- Keeps a quadcopter's blades off flat walls; pulled off by hand before the arm is folded.
- 400,000 a year.
- Datum: rotor axis, floor z 0, arm toward -x; mm.
- Rotor: 43 across, blades at z 25.8.
- Seat: a neck of 8.2 from z 11.5 to 13.9, under a head of 8.8. Just below the neck, two short catches stand 0.3 proud. The foot below tapers, so the guard can come on from beneath.
- The arm's beam leaves the neck toward -x: 6.8 wide, z 9.1 to 13.9.
- Under the beam a lead duct reaches 5.6 from the axis, 4.4 wide, down to z 4.4.
- Loads: bumps of a 30 g craft from any outer side. It must not twist round the neck.

It has to snap on, bend in a bump and come back, which is what polypropylene does well.

The bow is a 1.5 mm rod, 50 mm from tip to tip, and reaches 31 mm from the axis against the blades' 21.5. Two oval struts, 34° to each side of the arm's line, carry it. It lies about 3 mm below the blades, so it stops walls and not fingers.

The collar's bore is 8.1 mm on the 8.2 mm neck, with a ramp at its lower edge that rides over the catches on the way off. I expect about 13 N to pull it off, to be tested.

The beam leaves no room for a closed ring at the neck. So two legs go down beside the beam and join under it in a stirrup, which closes the ring. The stirrup also fits round the duct with 0.1 mm of play, and that stops the guard from twisting.

The part in CadQuery (millimetres):

```python
"""Guard."""

import math
import cadquery as cq

SEAM = 11.5  # joint face of both shells, and of each arm and its cover
WALL = 1
PIN_DRAFT = 0.6
END_PLAY = 0.1
ARM_W = 6.8
ARM_H = 2.4
ARM_BOTTOM = SEAM - ARM_H
POD_D = 8.2
DUCT_W = 2.2
DUCT_OUT = 4.6
DUCT_COVER = (DUCT_OUT + WALL, DUCT_W + 2.2 * WALL)  # its outside keys the guard
BOW = [(30.5, 0), (29.6, 5.4), (27.1, 10.8), (23.4, 15.9), (20.6, 20.4), (18.8, 25)]
BOW_D, BOW_Z = 1.5, 20.8
STRUT_AT, STRUT_W, STRUT_H, STRUT_KNEE, STRUT_SLOPE = BOW[3], 1.8, 1.3, 20, 8
COLLAR_D, COLLAR_GRIP = 10, 0.1  # the collar is drawn unsprung, smaller than the neck
COLLAR_RAMP, COLLAR_RAMP_H = 0.4, 0.6  # it pulls off over this ramp with about 13 N
LEG_X, LEG_L, STIRRUP_T, STIRRUP_H, STIRRUP_PLAY = 2.9, 1.9, 1.1, 2.2, 0.1  # a stirrup closes the collar under the beam
STRUT_Z = SEAM + ARM_H / 2


def bow_path():
    points = [*((x, -y) for x, y in BOW[:0:-1]), *BOW]
    return cq.Workplane("XY", origin=(0, 0, BOW_Z)).spline(points)


def strut_path():
    """A strut along +x: straight from the collar to its knee, then up to the bow."""
    root, slope = (POD_D + COLLAR_D) / 4, math.tan(math.radians(STRUT_SLOPE))
    return (
        cq.Workplane("XZ")
        .moveTo(root, STRUT_Z)
        .lineTo(STRUT_KNEE, STRUT_Z + (STRUT_KNEE - root) * slope)
        .tangentArcPoint((math.hypot(*STRUT_AT), BOW_Z), relative=False)
        .wire()
    )


STRUT_ANGLE = math.degrees(math.atan2(STRUT_AT[1], STRUT_AT[0]))


def beam_slot():
    """Room for the arm's beam between the legs of the guard's stirrup."""
    return (
        cq.Workplane("XY", origin=(-COLLAR_D / 2, 0, ARM_BOTTOM - END_PLAY))
        .rect(COLLAR_D, ARM_W + 2 * STIRRUP_PLAY)
        .extrude(2 * ARM_H + 1, taper=-PIN_DRAFT)
    )


def make_guard():  # the rotor axis is z; it is pushed up over the foot, and its stirrup over the duct
    bore_r, collar_z = (POD_D - COLLAR_GRIP) / 2, SEAM + END_PLAY
    width, key = ARM_W + 2 * (STIRRUP_PLAY + STIRRUP_T), (DUCT_COVER[0] + STIRRUP_PLAY, DUCT_COVER[1] + 2 * STIRRUP_PLAY)
    leg_end, tip = -LEG_X - LEG_L, -key[0] - STIRRUP_T
    base = cq.Workplane("XY", origin=(0, 0, collar_z))

    # stirrup, drafted downwards
    drop = ARM_BOTTOM - END_PLAY - STIRRUP_H - collar_z
    leg_y, arm_y, key_y = width / 2, ARM_W / 2, key[1] / 2
    leg_r, tip_r, key_r = 0.5, 1.4, 1
    keyway = (
        cq.Workplane("XY", origin=(0, 0, collar_z))
        .moveTo(0, -key_y)
        .lineTo(0, key_y)
        .lineTo(-key[0] + key_r, key_y)
        .tangentArcPoint((-key[0], key_y - key_r), relative=False)
        .lineTo(-key[0], -key_y + key_r)
        .tangentArcPoint((-key[0] + key_r, -key_y), relative=False)
        .close()
        .extrude(drop, taper=-PIN_DRAFT)
    )
    neck = (
        cq.Workplane("XY", origin=(0, 0, collar_z))
        .circle(POD_D / 2 + STIRRUP_PLAY)
        .extrude(drop, taper=-PIN_DRAFT)
    )
    stirrup = (
        cq.Workplane("XY", origin=(0, 0, collar_z))
        .moveTo(-LEG_X, -leg_y)
        .lineTo(-LEG_X, leg_y)
        .lineTo(leg_end + leg_r, leg_y)
        .tangentArcPoint((leg_end, leg_y - leg_r), relative=False)
        .lineTo(leg_end, arm_y + leg_r)
        .tangentArcPoint((leg_end - leg_r, arm_y), relative=False)
        .lineTo(tip + tip_r, arm_y)
        .tangentArcPoint((tip, arm_y - tip_r), relative=False)
        .lineTo(tip, -arm_y + tip_r)
        .tangentArcPoint((tip + tip_r, -arm_y), relative=False)
        .lineTo(leg_end - leg_r, -arm_y)
        .tangentArcPoint((leg_end, -arm_y - leg_r), relative=False)
        .lineTo(leg_end, -leg_y + leg_r)
        .tangentArcPoint((leg_end + leg_r, -leg_y), relative=False)
        .close()
        .extrude(drop, taper=PIN_DRAFT)
        .cut(keyway)
        .cut(neck)
    )

    # strut
    path = strut_path()
    start = cq.Plane(origin=path.val().startPoint(), xDir=(0, 1, 0), normal=path.val().tangentAt(0))
    strut = cq.Workplane(start).ellipse(STRUT_W / 2, STRUT_H / 2).sweep(path)

    # bow, with rounded ends
    path = bow_path()
    start = cq.Plane(origin=path.val().startPoint(), xDir=(0, 0, 1), normal=path.val().tangentAt(0))
    bow = cq.Workplane(start).circle(BOW_D / 2).sweep(path).faces("%PLANE").edges().fillet(0.5)

    # collar
    collar_h = ARM_H - 2 * END_PLAY
    shoulder = (
        cq.Workplane("XY", origin=(leg_end / 2, 0, collar_z))
        .rect(LEG_X + LEG_L, width)
        .extrude(collar_h)
        .edges("|Z")
        .fillet(0.5)
    )
    bore = cq.Workplane("XY", origin=(0, 0, collar_z)).circle(bore_r).extrude(collar_h)
    collar = base.circle(COLLAR_D / 2).extrude(collar_h).union(shoulder).cut(bore)
    ramp = cq.Solid.makeCone(bore_r + COLLAR_RAMP, bore_r, COLLAR_RAMP_H, pnt=cq.Vector(0, 0, collar_z))

    return (
        bow.union(strut.rotate((0, 0, 0), (0, 0, 1), -STRUT_ANGLE))
        .union(strut.rotate((0, 0, 0), (0, 0, 1), STRUT_ANGLE))
        .union(collar)
        .cut(cq.Workplane(obj=ramp))
        .union(stirrup)
        .cut(beam_slot())
    )


result = make_guard()
```
